- Frame of an upright power strip: its face and both sides, with no visible seam.
- Datum: foot and centre line of the face (x, z in mm).
- Snap-in bodies: seven 32 x 24.5 at x 6, z 96.1 to 308.5, pitch 35.4; one 37.2 x 29.5 at (3.5, 27.5); one 33 x 27.2 at (4.5, 955). Their snaps catch 1.4 behind the face.
- Control panel: spigot 45.4 x 187 at z 437; 8 mm bosses at z 337 and 537.
- 4 mm light pipes: x 0, z 67.5 and 114.1 to 326.5, pitch 35.4.
- Standoffs, 4.2 shank: (±18.5, 337), (±18.5, 537), (±19, 679.5), (±21, 836).
- M4 earth stud (-18.5, 943); M3 bonding screw (-18.5, 954.5).
- Back cover: 988 long, 53.6 over its contact points, outer face 45.8 behind the face. The rack's sheet lies behind it.
- Plug pull 60 N. Dry indoor air.
- 10,000 a year.

The snaps set the sheet: 1.2 mm galvanised steel with 0.07 mm of powder outside is 1.27 mm, which goes under their 1.4 mm catch. The openings are plain rectangles, circles and slots, so a turret punches them and a brake folds the two sides at 1.2 mm inside radius. Powder goes on the outside only; the inside stays bare so that the cover's contact points earth.

At the face the sides stand 53.6 mm apart inside, 56 mm outside. They are 46 mm deep, so their rims, 0.2 mm behind the cover, seat on the rack's sheet. Square sides would only touch the cover's contact points, which also measure 53.6 mm over, and no press would make sure of the earth. So each side is folded 0.8° past square, 0.6 mm in at the rim, and the contact points spring it out by 0.4 mm. A fold that is 0.5° short still leaves them 0.15 mm. The rims stand 52.4 mm apart, and the 52 mm boards pass between them; at 1° they would stand 52.1 mm apart and leave the boards only 0.1 mm. A fold that is 0.5° over brings the rims to 51.6 mm: the sides must then be sprung out by hand, 0.2 mm each, to let the boards in, and they stand clear of the boards once these are seated. The end caps, 53.6 mm wide, are welded in with the sides sprung out to them, so the contact points beside the caps only touch.

Cut-outs are 0.4 mm larger than the bodies. The panel's opening is 46 x 188 mm, with 9 mm notches for the end bosses. A collar drawn 1.2 mm inward doubles the bonding screw's thread to 2.4 mm. All rims and ends are broken by 0.2 mm for the hands. An 18 x 1.6 mm slot lies at each end.

The part in CadQuery (millimetres):

```python
"""Front channel, lying face up: X across, Y up the strip from the foot (the brief's z), Z out of the face."""

import cadquery as cq

LENGTH, WIDTH, DEPTH = 988, 56, 46
SHEET, BEND_R, EDGE_BREAK = 1.2, 1.2, 0.2  # the cut edges of channel and cover are brushed before coating
LEAN = 0.6  # of each side, inward at the rim: the cover's contact points spring it out
END_SLOT, END_SLOT_Z = (18, 1.6), 2.4
BOND_HOLE, STUD_AT = (-18.5, 954.5), (-18.5, 943)
M3 = 3
M4 = 4
STANDOFF_D = 4.2
COLLAR_H = 1.2
SERIAL_LABEL = (679.5, 18)
PANEL_PLAY = 0.4
C13 = dict(body=(32, 24.5))
C19 = dict(body=(37.2, 29.5))
C20 = dict(body=(33, 23.2))
C13_X, C13_TOP, C13_PITCH, C13_COUNT = 6, 308.5, 35.4, 7
C13_AT = [(C13_X, C13_TOP - i * C13_PITCH) for i in range(C13_COUNT)]
C19_AT, C20_AT = (3.5, 27.5), (4.5, 955)
WING_T = 1
WING_GAP = 1
WING_Y = C20["body"][1] / 2 + WING_GAP + WING_T
LIGHT_ABOVE, LAST_LIGHT_Z = 18, 67.5
LIGHT_AT = [(0, z + LIGHT_ABOVE) for _, z in C13_AT] + [(0, LAST_LIGHT_Z)]
LIGHT_D = 4
PLAY = 0.2
BEZEL_Z = 437
OPENING = (46, 188)
BOSS_D = 8
FIXING_X = 19
STANDOFF_X, STANDOFF_Z = 21, 836
SUPPLY_HOLES = [(side * x, z) for x, z in ((STANDOFF_X, STANDOFF_Z), (FIXING_X, SERIAL_LABEL[0])) for side in (-1, 1)]
CONTROL_X = 18.5
CONTROL_PITCH = 200
CONTROL_ENDS = [BEZEL_Z + side * CONTROL_PITCH / 2 for side in (-1, 1)]
CONTROL_HOLES = [(side * CONTROL_X, z) for z in CONTROL_ENDS for side in (-1, 1)]  # standoffs beside the control panel's end bosses
BOSS_NOTCH = (BOSS_D + 1, CONTROL_PITCH + BOSS_D + 1)  # in both ends of the opening


def cut_out(kind):
    return kind["body"][0] + PANEL_PLAY, (2 * WING_Y if kind is C20 else kind["body"][1]) + PANEL_PLAY


def rounded_block(width, depth, r):
    """A block of the housing's length on the rims' level, with its upper long edges rounded.
    Its sides lean in from the bends, where it has its full width, to the rims."""
    rim = width / 2 - LEAN
    top = rim + depth * LEAN / (DEPTH - SHEET - BEND_R)
    return (
        cq.Workplane("XZ")
        .polyline([(-rim, -DEPTH), (rim, -DEPTH), (top, depth - DEPTH), (-top, depth - DEPTH)])
        .close()
        .extrude(-LENGTH)
        .edges("|Y and >Z")
        .fillet(r)
    )


def make_channel():
    """A U of the housing's length, with the cut edges of its rims and ends broken."""
    return (
        rounded_block(WIDTH, DEPTH, BEND_R + SHEET)
        .cut(rounded_block(WIDTH - 2 * SHEET, DEPTH - SHEET, BEND_R))
        .edges("<Y or >Y or <Z")
        .chamfer(EDGE_BREAK)
    )


collar = (
    cq.Workplane("XY", origin=(0, 0, -SHEET))
    .pushPoints([BOND_HOLE])
    .circle((M3 + SHEET) / 2)
    .extrude(-COLLAR_H)
)

openings = (
    cq.Workplane("XY")
    .pushPoints(C13_AT).rect(*cut_out(C13))
    .pushPoints([C19_AT]).rect(*cut_out(C19))
    .pushPoints([C20_AT]).rect(*cut_out(C20))
    .pushPoints([(0, BEZEL_Z)]).rect(*OPENING)
    .pushPoints([(0, END_SLOT_Z), (0, LENGTH - END_SLOT_Z)]).slot2D(*END_SLOT)
    .extrude(-SHEET - COLLAR_H)
)

boss_notch = cq.Workplane("XY").moveTo(0, BEZEL_Z).rect(*BOSS_NOTCH).extrude(-SHEET - COLLAR_H)

holes = (
    cq.Workplane("XY")
    .pushPoints(LIGHT_AT).circle((LIGHT_D + PLAY) / 2)
    .pushPoints(SUPPLY_HOLES + CONTROL_HOLES).circle(STANDOFF_D / 2)
    .pushPoints([STUD_AT]).circle(M4 / 2)
    .pushPoints([BOND_HOLE]).circle(M3 / 2)
    .extrude(-SHEET - COLLAR_H)
)

result = make_channel().union(collar).cut(openings.union(boss_notch)).cut(holes)
```
